This is the middle body of a small servo motor. It holds the wound stator, carries off its heat and joins the two end castings. 5,000 are needed a year.

Distances run from the front joint face, on the motor's axis.
- End castings: joint faces 136 mm apart; front spigot 47 mm, rear spigot 48 mm, each 6 mm long with an O-ring.
- Stator stack: steel, 48.1 ±0.04 mm diameter, 80 mm long, entering from the rear and stopping at 30 mm. Its front winding head measures 44.9 mm.
- Peak torque of 4 N m must hold when hot. A 3 mm dowel at 73 mm, on the +x side, may enter a notch in the stack. The rating plate, 60 x 28 mm, is glued over that place.
- Four M3 tie screws at x ±23.7, y ±14.2, pulling 1.3 kN each.
- Mounting screw heads, 7 mm across on a 63 mm circle at 45 degrees, stay accessible.
- Hose water outside.

The outside can be one constant section, so I extrude it in 6063-T6, which also conducts heat well, and saw it to length. Four flats 54 mm across leave 3.0 mm over the stack. The corners are cut back to 26.7 mm from the axis, 1.3 mm clear of the screw heads at 28.0.

The 3.3 mm tie holes come with the profile; drilling them 136 mm deep would invite wandering. They leave 2.0 mm to the bore.

The 48 mm bore ends at 30 mm in a shoulder, and the 47 mm bore continues to the front. A small ramp inside the shoulder leads the winding head in, with 1.05 mm of room. Heated to 180 °C, the bore grows by about 0.18 mm, so the stack drops in. In service, 100 K of heating takes 0.05 mm of the grip, and the loosest fit has only 0.035. So a reamed hole takes the dowel, which carries 167 N. The hole goes through the wall, so the dowel is pressed in, and the rating plate glued over it keeps the hose water out. Both mouths are chamfered for the O-rings.

The model, in FreeCAD:

```python
"""Stator housing.

Z = 0 is the front joint face, and the body runs toward -Z.
STACK_AT and LABEL_AT count from the motor's mounting face, which lies PLATE in front of it.
"""

import FreeCAD as App
import Part
from FreeCAD import Vector

LEAD_IN = 0.5
SQUARE = 54
PLATE = 7
HOUSING_L, FLAT, FACET, EDGE_R = 136, 17.4, 20.3, 0.8
FRONT_BORE, STACK_BORE = 47, 48
RAMP_W, RAMP_L = 0.2, 0.8  # lead-in for the front winding head, inside the shoulder that stops the stack
TIE_X = 23.7
TIE_Y = 14.2
TIE_HOLE = 3.3
MARK_D, MARK_DEPTH, MARK_Y, MARK_Z = 6.5, 0.15, 13, 7
LABEL_AT = 80
STACK_PIN = 3
PIN_GRIP = 0.02
STACK_AT = 37


def four(x, y):
    return [(x, y), (-x, y), (-x, -y), (x, -y)]


TIES = four(TIE_X, TIE_Y)
MARKS = [(-MARK_Y, -MARK_Z), (-MARK_Y, -HOUSING_L), (MARK_Y, -HOUSING_L)]


def half_section(points):
    """An outline in (radius, z), to be revolved about Z."""
    return Part.Face(Part.makePolygon([Vector(r, 0, z) for r, z in points + points[:1]]))


def outline(corners, z=0):
    """A polygon of (x, y) at height z."""
    return Part.Face(Part.makePolygon([Vector(x, y, z) for x, y in corners + corners[:1]]))


def quartered(corners):
    """The corners of the first quadrant, mirrored into the other three."""
    upper = corners + [(-x, y) for x, y in reversed(corners)]
    return upper + [(-x, -y) for x, y in upper]


def faceted(half, side, belly, facet_x, facet_y):
    """Section of the stator housing: four flats, and a facet in each relief."""
    return quartered([(half, side), (facet_x, side), (belly, facet_y), (belly, half)])


HOUSING_SECTION = faceted(SQUARE / 2, FLAT, FLAT, FACET, FACET)

front, stack, shoulder = FRONT_BORE / 2, STACK_BORE / 2, PLATE - STACK_AT
housing = outline(HOUSING_SECTION, -HOUSING_L).extrude(Vector(0, 0, HOUSING_L))
housing = housing.makeFillet(EDGE_R, [e for e in housing.Edges if e.BoundBox.ZLength > HOUSING_L / 2])

bore = half_section([(0, 0), (front + LEAD_IN, 0), (front, -1), (front, shoulder + RAMP_L), (front + RAMP_W, shoulder), (stack, shoulder),
                     (stack, 1 - HOUSING_L), (stack + LEAD_IN, -HOUSING_L), (0, -HOUSING_L)])
housing = housing.cut(bore.revolve(Vector(0, 0, 0), Vector(0, 0, 1), 360))

holes = [Part.makeCylinder(TIE_HOLE / 2, HOUSING_L, Vector(x, y, -HOUSING_L)) for x, y in TIES]
holes += [Part.makeCylinder(MARK_D / 2, MARK_DEPTH, Vector(-SQUARE / 2, y, z), Vector(1, 0, 0)) for y, z in MARKS]
holes.append(Part.makeCylinder((STACK_PIN - PIN_GRIP) / 2, SQUARE, Vector(0, 0, PLATE - LABEL_AT), Vector(1, 0, 0)))
for hole in holes:
    housing = housing.cut(hole)

result = housing.removeSplitter()
Part.show(result)
```
